Design the cover for the open end of a motor barrel, where an 87 mm fan draws cooling air inward; a 12 mm test finger must not reach the fan, a 100 N push by hand must not break the cover, and it must come off for blowing out dust. The barrel is 99 mm outside and 93.6 mm inside at its mouth, and on each side, level with the shaft, a catch 5.4 mm wide stands 0.9 mm proud, its holding face 6.2 mm behind the barrel's end. Behind that end the fan's face lies 6.3 mm and the shaft's tip 3 mm deep, the floor is 51 mm below the shaft's axis, and the yearly need is 40,000.

Air must pass freely where a finger must not. Three rings and 11 spokes leave about 73% of the grille open, and the widest gap narrows to 6.2 mm, about half the test finger.

The part is moulded in PP, which bends without cracking when the two side tabs spring out 0.8 mm over the catches.  Each tab's window runs out through the rim, so the mould needs no slide.

A 100 N push on the hub gives each spoke, if held stiffly at both ends, 9.1 N x 27.5 mm / 2 = 125 N mm. At the rim a spoke is 5.7 mm deep and about 1.7 mm wide: 125 / 9.2 mm³ = 14 MPa. Without the 2.8 mm that reach behind the rings it would be 52 MPa, more than PP stands. The rim's own give is still to be tested.

A 93.2 mm spigot centres the guard in the mouth.

The model, in FreeCAD:

```python
"""Fan guard. Z points outward along the shaft's axis from the barrel's end, and the tabs lie on X, which is level in use.

BARREL_END and CATCH_X alone count from the middle of the shaft.
"""

import math
import FreeCAD as App
import Part
from FreeCAD import Vector

BARREL_END = 117
ROOM_MOUTH_R = 46.8
CATCH_X = 110.8
CATCH_W = 5.4
GUARD_R, GUARD_RIM_H, GRILLE_R, GRILLE_Z, GRILLE_EDGE_Z, GRILLE_TOP, GUARD_HUB_R = 50.5, 3, 42, 3, 6, 9, 14.5
GUARD_SPOKES, GUARD_RINGS, GRILLE_BAR, GUARD_WALL = 11, (21.5, 28, 35), 1.6, 2
GUARD_RIB_H = 2.8  # spokes and hub reach this far behind the rings
TAB_R, TAB_L, TAB_W, TAB_TIP_R, TAB_PLAY, TAB_LEAD = 49.6, 11, 25, 7.5, 0.3, 1

Z_AXIS = Vector(0, 0, 1)


def turned(points, seam=0):
    """A solid of revolution: points are (r, z) about Z; seam is the angle at which its faces close."""
    corners = [Vector(r, 0, z) for r, z in points]
    section = Part.Face(Part.makePolygon(corners + corners[:1]))
    return section.revolve(Vector(), Z_AXIS, 360).rotated(Vector(), Z_AXIS, seam)


def tapered_bar(x1, x2, width, z, height, taper):
    """A bar from x1 to x2, centred on Y, that narrows by taper degrees away from z; a negative height goes down."""
    inset = abs(height) * math.tan(math.radians(taper))
    bar = Part.makeWedge(x1, 0, -width / 2, -width / 2 + inset, x1 + inset,
                         x2, abs(height), width / 2, width / 2 - inset, x2 - inset)
    bar.rotate(Vector(), Vector(1, 0, 0), 90 if height > 0 else -90)
    bar.translate(Vector(0, 0, z))
    return bar


def spokes(height):
    """All the spokes, from the back of the rings up or down."""
    spoke = tapered_bar(GUARD_HUB_R - 1, GRILLE_R + 1, GRILLE_BAR + 0.2, GRILLE_Z, height, 2)
    return [spoke.rotated(Vector(), Z_AXIS, i * 360 / GUARD_SPOKES) for i in range(GUARD_SPOKES)]


GUARD_ROOM = [(0, 0), (ROOM_MOUTH_R - 2, 0), (ROOM_MOUTH_R - 2.2, GRILLE_Z), (GUARD_HUB_R - GUARD_WALL, GRILLE_Z), (GUARD_HUB_R - GUARD_WALL - 0.2, GRILLE_TOP - 0.8 - GUARD_WALL), (0, GRILLE_TOP - 0.8 - GUARD_WALL)]


def tab_windows():
    """Each tab's window runs out through the rim, so that the mould needs no slide."""
    window = tapered_bar(TAB_R + 2 - 2.3, TAB_R + 2 + 2.3, CATCH_W + 2 * TAB_PLAY,
                         CATCH_X - BARREL_END - TAB_PLAY, TAB_L + GUARD_RIM_H, -1)
    return [window, window.rotated(Vector(), Z_AXIS, 180)]


# the seam at 90 degrees lies between two spokes
envelope = turned([(0, 0), (GUARD_R, 0), (GRILLE_R, GRILLE_EDGE_Z - 0.1), (GUARD_HUB_R, GRILLE_TOP - 0.5), (0, GRILLE_TOP - 0.5)], seam=90)
guard = Part.makeCompound(spokes(GRILLE_TOP)).common(envelope)

parts = []
for r in GUARD_RINGS:
    top = GRILLE_EDGE_Z + (GRILLE_R - r) / 12 - 0.8
    parts.append(turned([(r - GRILLE_BAR / 2, GRILLE_Z), (r + GRILLE_BAR / 2, GRILLE_Z), (r + GRILLE_BAR / 2 - 0.15, top), (r - GRILLE_BAR / 2 + 0.15, top)]))
hub, spigot = GUARD_HUB_R, ROOM_MOUTH_R - 0.2
parts.append(turned([(0, GRILLE_Z), (hub + 0.2, GRILLE_Z), (hub, GRILLE_TOP), (hub - 1.2, GRILLE_TOP), (hub - 1.4, GRILLE_TOP - 0.8), (0, GRILLE_TOP - 0.8)]))
parts.append(turned([(GRILLE_R, GRILLE_Z), (spigot - 2, GRILLE_Z), (spigot - 1.7, -2), (spigot - 0.1, -2), (spigot, 0), (GUARD_R, 0), (GUARD_R - 0.1, GUARD_RIM_H - 1), (GUARD_R - 1, GUARD_RIM_H), (GRILLE_R + 0.2, GRILLE_EDGE_Z)]))
guard = guard.multiFuse(parts).removeSplitter()

room = turned(GUARD_ROOM)
room_top = GUARD_ROOM[-1][1]
room = room.makeFillet(0.8, [e for e in room.Edges if isinstance(e.Curve, Part.Circle) and abs(e.CenterOfMass.z - room_top) < 0.01])
guard = guard.cut(room)

hub_rib = turned([(hub - GUARD_WALL, GRILLE_Z), (hub - GUARD_WALL + 0.1, GRILLE_Z - GUARD_RIB_H), (hub + 0.1, GRILLE_Z - GUARD_RIB_H), (hub + 0.2, GRILLE_Z)])
guard = guard.multiFuse(spokes(-GUARD_RIB_H) + [hub_rib]).removeSplitter()

# the tab's sides run from the rim to touch its round tip
x = -2 * GUARD_R
tip_z = TAB_TIP_R - TAB_L
touch = math.atan2(-tip_z, TAB_W / 2) - math.acos(TAB_TIP_R / math.hypot(TAB_W / 2, tip_z))
touch_y, touch_z = TAB_TIP_R * math.cos(touch), tip_z + TAB_TIP_R * math.sin(touch)
sides = Part.makePolygon([
    Vector(x, -touch_y, touch_z),
    Vector(x, -TAB_W / 2, 0),
    Vector(x, 0.3 - TAB_W / 2, GUARD_RIM_H),
    Vector(x, TAB_W / 2 - 0.3, GUARD_RIM_H),
    Vector(x, TAB_W / 2, 0),
    Vector(x, touch_y, touch_z),
])
tip = Part.Arc(Vector(x, touch_y, touch_z), Vector(x, 0, -TAB_L), Vector(x, -touch_y, touch_z)).toShape()
tabs = Part.Face(Part.Wire(sides.Edges + [tip])).extrude(Vector(4 * GUARD_R, 0, 0))
tabs = tabs.common(turned([(TAB_R + 0.1, 2.5 * TAB_LEAD - TAB_L), (TAB_R + TAB_LEAD, -TAB_L), (TAB_R + GUARD_WALL - 0.1, -TAB_L), (TAB_R + GUARD_WALL + 0.1, 0), (TAB_R + GUARD_WALL - 0.1, GUARD_RIM_H - 0.5), (TAB_R - 1, GUARD_RIM_H - 0.5), (TAB_R - 1, 0), (TAB_R, 0)], seam=90))
guard = guard.multiFuse(tabs.Solids).removeSplitter()
guard = guard.cut(tab_windows())

result = guard.removeSplitter()
Part.show(result)
```
